Magnetic sensors in a motor's encoder count its turns, and stray fields from outside could upset them. This part covers the encoder from behind, under the roof of a plastic cover. Depths are measured from the roof's inner face toward the encoder.

- Roof: 1.8 mm thick, with a round recess 2 mm deep, narrowing from 54.4 to 48.4 mm across
- Two M2 screws come through the roof at (−10, 34.6) and (10, −34.6) from the shaft axis, and reach 2.2 mm below it; nothing can hold a nut
- Flat seats at these screws have a radius of 2.8 mm
- A screw head, 5.6 mm across, spins on the axis and rises to 0.7 mm below the roof
- Damp air is possible; 100,000 are made a year

The part has to be magnetic, so plastic or aluminium won't do. Galvanised DX51D steel, 1.2 mm thick, draws the field aside and resists damp. A progressive die pierces, dishes and blanks it, and tumbling removes the burrs.

A flat sheet would reach 1.2 mm below the roof and foul the spinning head by 0.5 mm. The middle is therefore dished 1.8 mm into the roof's recess, 48 mm across at the top. That leaves 1.3 mm above the head and 0.2 mm to the recess's ceiling.

The disc is 64 mm across. Two ears of 2.5 mm radius reach out to the screws and fit their seats with 0.3 mm to spare. The sheet alone is thin for a thread, so each hole is drawn into a collar 0.8 mm deep and tapped M2. This gives 2 mm of thread, five turns, and needs no nut.

The part in CadQuery (millimetres):

```python
"""Shield. Z = 0 is the flat sheet's face toward the encoder; Z points to the roof, whose inner face lies at Z = 1.2."""

import math

import cadquery as cq

SHIELD_SCREW = (-10, 34.6)
SHIELD_D = 64
SHIELD_T = 1.2
SHIELD_EAR_R = 2.5
SHIELD_DISH_D = 48
SHIELD_DISH_H = 1.8
SHIELD_COLLAR = 0.8

reach = math.hypot(*SHIELD_SCREW)
angle = math.degrees(math.atan2(SHIELD_SCREW[1], SHIELD_SCREW[0]))


def shield_sheet():
    ear = cq.Workplane("XY").slot2D(2 * reach + 2 * SHIELD_EAR_R, 2 * SHIELD_EAR_R, angle).extrude(SHIELD_T)
    sheet = cq.Workplane("XY").circle(SHIELD_D / 2).extrude(SHIELD_T).union(ear)
    return (
        sheet.edges("|Z")
        .filter(lambda e: abs(math.hypot(e.Center().x, e.Center().y) - SHIELD_D / 2) < 0.01 and abs(e.Center().y) > 1)
        .fillet(1.5)
    )


top, foot = SHIELD_DISH_D / 2, SHIELD_DISH_D / 2 + SHIELD_DISH_H
dish = cq.Workplane(obj=cq.Solid.makeCone(foot, top, SHIELD_DISH_H))
shield = shield_sheet().union(dish.translate((0, 0, SHIELD_T))).cut(dish)

screws = cq.Workplane("XY", origin=(0, 0, -SHIELD_COLLAR)).polarArray(reach, angle, 360, 2)
collars = screws.circle((2 + SHIELD_T) / 2).extrude(SHIELD_COLLAR)
holes = screws.circle(2 / 2).extrude(SHIELD_COLLAR + SHIELD_T + SHIELD_DISH_H)

result = shield.union(collars).cut(holes)
```
